A small servo motor drives a robot's wrist through a toothed belt. This plate mounts it on the forearm's flat cheek and lets a fitter tension the belt. Quantity: 400 a year.

Origin: the motor's axis on the cheek's face; x toward the wrist, y up. The motor's face lies in this plane and its body hangs inward, through an opening about 46 × 45 mm. It has a 40 mm square flange, a 30 mm pilot 2.5 mm high, and four holes for M4 on a 46 mm circle, at 45°. The cheek has M4 threads at (−30.7, 14.2), (−30.7, −13.8) and (30.3, 3.2).

The belt runs to the wrist axis, 108 mm away and 6.5° above x. It needs 2 mm of adjustment each way and pulls with about 22 N at peak torque. The pulley's hub begins 7.5 mm above the cheek.

With 22 N of belt pull, threads and space settle the thickness, not strength. Through a 5 mm plate the motor's M4 screws get seven turns, and 2.5 mm stays free under the pulley's hub.

The plate is laser cut from S235, then tapped in a jig, tumbled and zinc plated. A 30.3 mm hole takes the motor's pilot, and four M4 threads round it take screws from the motor's side. Motor, plate and pulley therefore come out as one unit when the three outer screws are undone.

Those three screws pass through slots, 4.5 mm wide, that allow 2 mm each way. The slots lean by 6.5°, along the belt's own line, so the motor moves straight toward or away from the wrist.

The outline wraps the three slots and the motor's screws, about 77 × 44 mm over all, with 8 mm radii round the slots' middles.

The model, in OpenSCAD:

```openscad
// J5 motor plate.

$fn = 96;

FOREARM = 420;
CLEAR = 4.5;  // M4

// motor
PILOT = 30;
PCD = 46;
M = 4;

// belt stage: both pulleys have the same number of teeth
PITCH = 3;
BELT_TEETH = 120;
PULLEY_TEETH = 48;
// The distance between the axes at which the belt is taut.
CENTRES = PITCH * (BELT_TEETH - PULLEY_TEETH) / 2;

J5_BELT_LEAN = 6.5;
J5_PLATE_T = 5;
// Points (x, z) of the forearm's side
J5_MOTOR = [FOREARM, 0] - CENTRES * [cos(J5_BELT_LEAN), sin(J5_BELT_LEAN)];
J5_PLATE_HOLES = [[282, 2], [282, -26], [343, -9]];

SLOTS = [for (p = J5_PLATE_HOLES) p - J5_MOTOR];
SLOT_TRAVEL = 4;  // 2 mm each way


// A closed run of arcs and tangents round the circles (u, v, radius)
module outline(circles) {
    hull()
        for (c = circles)
            translate([c[0], c[1]]) circle(r = c[2]);
}

module slot(long, wide) {
    hull()
        for (s = [-1, 1])
            translate([s * long / 2, 0]) circle(d = wide);
}

module motor_taps() {
    for (a = [45 : 90 : 315])
        rotate(a) translate([PCD / 2, 0]) circle(d = M);
}

module j5_plate() {
    linear_extrude(J5_PLATE_T)
        difference() {
            outline([
                [SLOTS[2][0], SLOTS[2][1], 8],
                [16, 16, 6],
                [SLOTS[0][0], SLOTS[0][1], 8],
                [SLOTS[1][0], SLOTS[1][1], 8],
                [16, -16, 6]
            ]);
            circle(d = PILOT + 0.3);
            for (p = SLOTS)
                translate(p) rotate(J5_BELT_LEAN) slot(SLOT_TRAVEL, CLEAR);
            motor_taps();
        }
}

j5_plate();
```
